- Two of these, 17 mm apart face to face, make one track wheel of a small robot; 40,000 are needed a year.
- Rolling diameter: 46 mm, on a plastic track.
- Centre: a ball bearing of 8 mm outside diameter and 3 mm width, with a flange 9.2 x 0.6 mm on the wheel's outer side. It must stay in place during handling.
- Three spacers with M3 threads join the pair, on an 8 mm radius, 120° apart. Their screw heads are 5.5 mm across.
- Load: 40 N a wheel, which one disc may have to carry alone.
- The vehicle has little mass to spare. It runs in dry, dusty rooms.

Forty thousand identical flat discs pay for a progressive die, so the disc is stamped from 2 mm 5052-H32 and anodised. Only the bearing seat needs better than a punched edge. It is reamed to 7.99 mm, a light press on the 8 mm ring.

On that seat 40 N gives 40 / (8 x 2) = 2.5 MPa. The flange stops the bearing from passing through.

The three spacer holes are 3.4 mm. Screw heads there clear the bearing's flange by 8 - 2.75 - 4.6 = 0.65 mm.

Three windows between radii of 10.5 and 17.5 mm take out about 2 g a disc. They leave a rim 5.5 mm wide and three spokes in line with the spacers. Window corners have a 1 mm radius. One spoke also has a 3 mm index hole.

The model, in CadQuery:

```python
"""Wheel disc."""

import math
import cadquery as cq

SHEET = 2  # the disc's thickness
M3_CLEAR = 3.4
WHEEL_D = 46
WHEEL_SPACER_R = 8
SPOKES, WINDOW_R, WINDOW_ANGLE, WINDOW_CORNER = 3, (10.5, 17.5), 75, 1
INDEX_R, INDEX_D = 17.5, 3
BEARING_D = 8
BEARING_SEAT_D = BEARING_D - 0.01  # a light press; the bearing's flange stops it from passing through


def disc_openings(spacer_r):
    """Three windows, a spacer hole in each spoke, and the index hole that lines two discs up."""
    half = math.radians(WINDOW_ANGLE / 2)
    sector = (
        cq.Workplane("XY")
        .polyline([(0, 0), *[(-WHEEL_D * math.cos(half), k * WHEEL_D * math.sin(half)) for k in (1, -1)]])
        .close()
        .extrude(SHEET)
    )
    window = (
        cq.Workplane("XY")
        .circle(WINDOW_R[1])
        .circle(WINDOW_R[0])
        .extrude(SHEET)
        .intersect(sector)
        .edges("|Z")
        .fillet(WINDOW_CORNER)
    )
    openings = (
        cq.Workplane("XY")
        .polarArray(spacer_r, 0, 360, SPOKES)
        .circle(M3_CLEAR / 2)
        .extrude(SHEET)
    )
    for i in range(SPOKES):
        openings = openings.union(window.rotate((0, 0, 0), (0, 0, 1), i * 360 / SPOKES))
    return openings.union(cq.Workplane("XY").center(INDEX_R, 0).circle(INDEX_D / 2).extrude(SHEET))


openings = disc_openings(WHEEL_SPACER_R)
disc = (
    cq.Workplane("XY")
    .circle(WHEEL_D / 2)
    .extrude(SHEET)
    .faces(">Z")
    .workplane()
    .hole(BEARING_SEAT_D)  # seat of an MF84 bearing, reamed
    .cut(openings)
)

result = disc
```
